- Moving part of a water valve in a suction pool cleaner: it shuts two tubes in turn, up to four times a second, driven only by the stream.
- Datum: the centre of the round bottom of a V, radius 5.05 mm. The V's two flat faces stand 21° to either side of the middle plane.
- Each face has an oval port, from 10 to 69 mm from the datum along the face and about 29 mm wide.
- Side walls: 34.8 mm apart at the V's bottom, a little more at its mouth.
- Two fixed cheeks below follow a radius of 73.8 mm about the datum and keep the part from falling out.
- With one port shut, a 20 mm ball must pass on the other side.
- Load: 30 kPa across a shut port. Chlorinated water with grit.
- It should sink, so that it drops off its seat when flow stops.
- 50,000 a year.

Grit and millions of beats rule out a pin, so the part is a wedge that rocks on its own round apex. The apex radius of 5 mm sits in the 5.05 mm hollow.

The wedge is 24° between flanks, which leaves 42 - 24 = 18° of swing. At a length of 73 mm the open side is then nearly 23 mm wide, enough for the 20 mm ball. The end clears the cheeks by 0.8 mm. A width of 34 mm laps the port by 2 mm or more on each side.

A shut port of 59 by 29 mm at 30 kPa presses with 40 N. A hard polyether TPU takes the blows, stands chlorine and is denser than water.

It is injection moulded, parted in its middle plane. Pockets from both sides leave a 3 mm rim and a 3 mm web, so that the walls cool evenly. The gate is on the blunt end, away from the sealing flanks.

The model, in build123d:

```python
"""Flapper. A wedge that rocks on its round apex, pinless; each flank shuts one tube."""

import math
from build123d import *

draft = 1
apex_r = 5
flapper_angle = 12
flapper_r, flapper_w, flapper_rim = 73, 34, 3


def sin(degrees):
    return math.sin(math.radians(degrees))


def tan(degrees):
    return math.tan(math.radians(degrees))


def outline(points, plane=Plane.XY):
    """A closed figure through points (x, y) or (x, y, corner radius)."""
    area = sum(a[0] * b[1] - b[0] * a[1] for a, b in zip(points, [*points[1:], points[0]]))
    with BuildSketch(plane) as figure:
        Polygon([p[:2] for p in points][::1 if area > 0 else -1], align=None)
        for x, y, r in (p for p in points if len(p) > 2):
            fillet(figure.vertices().sort_by_distance((x, y, 0))[0], r)
    return figure.sketch


def flapper_figure(inset):
    r = apex_r - inset
    with BuildSketch() as figure:
        tip = r / sin(flapper_angle)
        add(outline([(tip, 0, r), *[(-flapper_r - 5, way * (tip + flapper_r + 5) * tan(flapper_angle)) for way in (1, -1)]]))
        Circle(flapper_r - inset, mode=Mode.INTERSECT)
        fillet(figure.vertices().sort_by(Axis.X)[:2], 1)
    return figure.sketch


with BuildPart() as p:
    extrude(flapper_figure(0), flapper_w / 2, taper=0.55)
    extrude(Pos(0, 0, flapper_w / 2) * flapper_figure(flapper_rim), (flapper_w - flapper_rim) / 2, dir=(0, 0, -1), taper=draft, mode=Mode.SUBTRACT)
    fillet(p.faces().filter_by(Plane.XY).sort_by(Axis.Z)[1].edges(), 0.6)
    mirror(about=Plane.XY)

result = p.part
```
